Control circuits of a draw-out breaker plug in by themselves as its body rolls home. The fixed half of these connectors needs a plate that spans the cradle and lines the two halves up.

Positions are (across, up) in mm, from the centre plane and the lower fixing screws, seen from the rear.

- Two uprights, flat faces at the rear: M5 at (±151, 0) and (±151, 14).
- On the front, M4: connector holder at (-144, 29) and (17, 2); auxiliary switch at (29.5, 17) and (153, 30). Their screws are driven from the front only.
- Guide bushes, 10 mm seats: (-140, 1) and (15, 27). They receive 8 mm pins on the body and must centre plugs that have 0.6 mm of side play.
- The cradle's walls end 30 mm below the screws.
- Load: about 1 kg of control gear, and side push from the pins.
- 1,500 a year; indoors.

This plate locates more than it carries: the two guide bushes decide whether the plugs meet. Everything therefore sits in one flat 3 mm DC01 sheet, laser cut, with the two 10 mm bush seats reamed afterwards. Reaming gives them the size that a press fit needs.

- **Lip along the top.** The plate spans 302 mm between its fixing screws. A single bend stiffens it and projects 7.5 mm to the rear, because the front face carries the connector holder and the switch.
- **Clinch nuts for the M4 screws.** Their holes are 5.4 mm. The nuts are fixed from behind, so holder and switch go on with a screwdriver from the front.
- **Lower edge.** It lies 28 mm below the lower screws, 2 mm clear of the cradle's walls.
- **Fixing holes, 5.5 mm,** for M5.

Two windows open the plate behind the connectors and the switch. There are two further nut holes, and two small notches in the lip. Zinc plating protects the sheet.

CAD program (build123d, mm):

```python
"""Cross plate.

x runs across from the centre plane, y to the front and z up. The lower fixing screws lie at z = 335, the sheet's rear face at y = 35.
"""

import math
from build123d import *

def polar(centre, radius, angle):
    return (centre[0] + radius * math.cos(math.radians(angle)), centre[1] + radius * math.sin(math.radians(angle)))


def heading(a, b):
    return math.degrees(math.atan2(b[1] - a[1], b[0] - a[0]))


def grid(us, vs):
    return [(u, v) for u in us for v in vs]


def both(size):
    return (-size, size)


SHEET = 3
CROSS_PLATE_Y, CROSS_PLATE_Z, CROSS_LIP_Y, LIP_NOTCHES_X = 35, (307, 376), 27.5, (-152, 97)
CROSS_PLATE_FRONT = CROSS_PLATE_Y + SHEET
CROSS_PLATE_SCREWS, CROSS_PLATE_NUTS = grid(both(151), (335, 349)), [(-140, 351), (13, 350)]
HOLDER_SCREWS = [(-144, 364), (17, 337)]
GUIDE_PINS = [(-140, 336), (15, 362)]
AUX_FOOT_SCREWS = [(29.5, 352), (153, 365)]
CLINCH_NUTS = {3: (4.2, 6.3, 1.5), 4: (5.4, 7.9, 2), 5: (6.4, 8.7, 2), 6: (8.7, 11, 4)}  # shank, across, high
CUT = Mode.SUBTRACT
X, Y, Z = Vector(1, 0, 0), Vector(0, 1, 0), Vector(0, 0, 1)
AXES = {"x": X, "y": Y, "z": Z}
VIEWS = {"x": Plane.YZ, "y": Plane.XZ, "z": Plane.XY}


def view(axis, level):
    """The sketch plane square to an axis."""
    return Plane(AXES[axis] * level, VIEWS[axis].x_dir, VIEWS[axis].z_dir)


def outline(*corners):
    """A polygon; a third number rounds that corner."""
    if sum(a[0] * b[1] - a[1] * b[0] for a, b in zip(corners, corners[1:] + corners[:1])) < 0:
        corners = corners[::-1]
    with BuildSketch() as sketch:
        Polygon(*[c[:2] for c in corners], align=None)
        for radius in sorted({c[2] for c in corners if len(c) > 2}):
            fillet([sketch.vertices().sort_by_distance((*c[:2], 0))[0] for c in corners if c[2:] == (radius,)], radius)
    return sketch.sketch


def rect(us, vs, radius=0):
    return outline(*[(u, v, radius) if radius else (u, v) for u, v in ((us[0], vs[0]), (us[1], vs[0]), (us[1], vs[1]), (us[0], vs[1]))])


def windows(points, width, height, radius=0):
    with BuildSketch() as sketch:
        with Locations(*points):
            RectangleRounded(width, height, radius) if radius else Rectangle(width, height)
    return sketch.sketch


def discs(points, d):
    with BuildSketch() as sketch:
        with Locations(*points):
            Circle(d / 2)
    return sketch.sketch


def folded(t, *path, radius=None):
    """The section of a sheet bent along its middle line; the inside radius is one thickness unless given."""
    radius = radius or t
    ways = [heading(a, b) for a, b in zip(path, path[1:])]
    sides = {1: [], -1: []}
    for point, before, after in zip(path, ways[:1] + ways, ways + ways[-1:]):
        turn = (after - before + 180) % 360 - 180
        for side, corners in sides.items():
            corner = polar(point, t / 2 / math.cos(math.radians(turn / 2)), before + turn / 2 + side * 90)
            corners.append((*corner, radius if turn * side > 0 else radius + t) if turn else corner)
    return outline(*sides[-1], *sides[1][::-1])


def prism(axis, start, end, sketch, mode=Mode.ADD):
    extrude(view(axis, min(start, end)) * sketch, abs(end - start), dir=AXES[axis], mode=mode)


def holes(axis, start, end, points, d):
    prism(axis, start, end, discs(points, d), CUT)


bottom, top = CROSS_PLATE_Z
faces, middle = (CROSS_PLATE_Y, CROSS_PLATE_FRONT), CROSS_PLATE_Y + SHEET / 2
with BuildPart() as part:
    prism("x", *both(159.5), folded(SHEET, (middle, bottom), (middle, top - SHEET / 2), (CROSS_LIP_Y, top - SHEET / 2), radius=2))
    prism("z", top - SHEET, top, windows(grid(LIP_NOTCHES_X, [CROSS_LIP_Y]), 9, 2.4), CUT)
    prism("y", *faces, rect((-125, -1), (343, 359), 1), CUT)
    prism("y", *faces, rect((40, 130), (339, 362), 1), CUT)
    holes("y", *faces, CROSS_PLATE_SCREWS, 5.5)
    holes("y", *faces, HOLDER_SCREWS + AUX_FOOT_SCREWS, CLINCH_NUTS[4][0])
    holes("y", *faces, GUIDE_PINS, 10)
    holes("y", *faces, CROSS_PLATE_NUTS, CLINCH_NUTS[4][0])

result = part.part
```
